Cables and an air hose rise through the middle of a robot's slewing reducer, and something must keep them off its spinning input sleeve. The guard stands still in a seat of 76.1 mm bore and 14 mm depth; take the bottom of that seat as zero. The input sleeve, with a bore of 82 mm, surrounds it from 168 to 254 mm and turns at up to 820 rpm. Two cables of 20 mm, one of 16 mm and a hose of 10 mm pass through and twist by 165 degrees each way. An edge grommet for a 70 mm hole lines the upper end. The place is dry and enclosed, and 60 a year are required.

Only the drag of the twisting lines loads this guard, so a plain tube is enough. It is sawn from S235 tube of 76 × 3 mm, deburred and zinc plated. Such tube can be a few tenths of a millimetre off on its outside, too much for the seat. Lengths that measure 76.0 to 76.4 mm are therefore picked, and the lowest 15 mm turned to 76 mm before plating.

The outside of 76 mm enters its 76.1 mm seat with a gap that retaining compound fills, and leaves (82 − 76) / 2 = 3 mm all round inside the spinning sleeve, or 2.8 mm with a tube of 76.4 mm. In a seat only 14 mm deep, the play of 0.1 mm would let the tube lean by 0.1 / 14 × 254 = 1.8 mm at the sleeve's upper end, so it is held square to its seat until the compound has cured. The bore of 70 mm takes the grommet directly and passes all four lines with room to twist.

At 275 mm long, the tube stands 275 − 254 = 21 mm above the end of the sleeve. The lines therefore leave it clear of the turning edge. It needs no holes, flange or thread, since the seat holds it at one end and the other end stays free.

The part in build123d (millimetres):

```python
"""Cable duct."""

from build123d import *

DUCT_D = 76
DUCT_WALL = 3
DUCT_L = 275


def turned(*corners):
    """Half section of a round piece from corners (diameter, z) or (diameter, z, chamfer)."""
    points, flat = [], [Vector(c[0] / 2, 0, c[1]) for c in corners]
    for k, corner in enumerate(corners):
        beside = (flat[k - 1], flat[(k + 1) % len(flat)])
        points += [flat[k] + (p - flat[k]).normalized() * corner[2] for p in beside] if len(corner) > 2 else [flat[k]]
    return Face(Wire.make_polygon(points))


def sleeve(bore, d, z0, z1):
    return turned((bore, z0), (d, z0), (d, z1), (bore, z1))


with BuildPart() as piece:
    revolve(sleeve(DUCT_D - 2 * DUCT_WALL, DUCT_D, 0, DUCT_L))

result = piece.part
```
